- Goes between a bearing housing and its milled seat, and sets the bearing's height so that a ball screw runs in line with its nut.
- Nominal gap 0.5 mm. The fitter measures each lift and chooses the thickness in steps of 0.01 mm.
- Datum: middle of the seat, which is 72.1 mm wide. M5 screws pass at 29 mm to each side and clamp the stack.
- The narrowest housing is 11 mm long, with its screws on the centre line. Under the longest, 4 mm dowels stand 13.5 mm from the screw row.
- It must not creep, rust or shed particles in clean-room air.
- Three in each lift, all the same outline: 600 a year, plus the other thicknesses for picking.

Thickness is the only size that has to be exact, and precision strip already has it. So the shim is a flat blank of 304 strip, which doesn't rust or need plating; a coating would change the thickness.

A laser cuts the outline, and the same program serves every thickness without a die. The blank is 70 × 11 mm: about 1 mm inside the seat at each end and as wide as the narrowest housing, so one outline fits everywhere and stays clear of the dowels. Corners are rounded to 2 mm.

Two 5.5 mm holes let the M5 screws through, which also keep the shim in place. Tumbling takes off the burr, since any burr would lift the housing by its own height.

The part in build123d (millimetres):

```python
"""Shim."""

from build123d import *

CLEARANCE = {3: 3.4, 4: 4.5, 5: 5.5, 6: 6.6, 8: 9}
HOUSING_SCREW_Y = (-29, 29)
SHIM_L, SHIM_W, SHIM_T = 70, 11, 0.5  # under both housings; picked in steps of 0.01 to bring their bores to the measured height of the ball screw's nut
SHEET_R = 2
X, Y, Z = Vector(1, 0, 0), Vector(0, 1, 0), Vector(0, 0, 1)


def facing(normal, level, points):
    """Places on a face that looks along normal, at that coordinate; points give the other two, in x, y, z order."""
    k = [abs(v) for v in normal].index(1)
    return [Plane((*p[:k], level, *p[k:]), x_dir=Y if k == 0 else X, z_dir=normal).location for p in points]


def sink(*steps):
    """Cuts a round hole of (radius, depth) steps at each current location."""
    section = Face(Wire.make_polygon([(0, 0, 0), *((r, 0, -depth) for r, depth in steps), *([(0, 0, -steps[-1][1])] if steps[-1][0] else [])]))
    add(Solid.revolve(section, 360, Axis.Z), mode=Mode.SUBTRACT)


def drilled(d, depth):
    sink((d / 2, 0), (d / 2, depth))


def outline(corners):
    """A face from (u, v) or (u, v, radius) corners."""
    with BuildSketch() as sketch:
        with BuildLine():
            Polyline(*(c[:2] for c in corners), close=True)
        make_face()
        for u, v, radius in (c for c in corners if len(c) > 2):
            fillet(sketch.vertices().sort_by_distance((u, v, 0))[0], radius)
    face = sketch.sketch.face()
    return face if face.normal_at().Z > 0 else -face


def rectangle(u0, u1, v0, v1, radius=None):
    return [(u, v, radius) if radius else (u, v) for u, v in ((u0, v0), (u1, v0), (u1, v1), (u0, v1))]


def centred(at, length, width, radius=None):
    return rectangle(at[0] - length / 2, at[0] + length / 2, at[1] - width / 2, at[1] + width / 2, radius)


def along_z(corners, z0, z1, mode=Mode.ADD):
    """Extrudes an (x, y) outline from z0 to z1."""
    extrude(Plane.XY.offset(z0) * outline(corners), z1 - z0, dir=Z, mode=mode)


SHIM_OUTLINE = centred((0, 0), SHIM_W, SHIM_L, SHEET_R)
SHIM_HOLES = [(0, y) for y in HOUSING_SCREW_Y]

with BuildPart() as shim:
    along_z(SHIM_OUTLINE, 0, SHIM_T)
    with Locations(facing(Z, SHIM_T, SHIM_HOLES)):
        drilled(CLEARANCE[5], SHIM_T)

result = shim.part
```
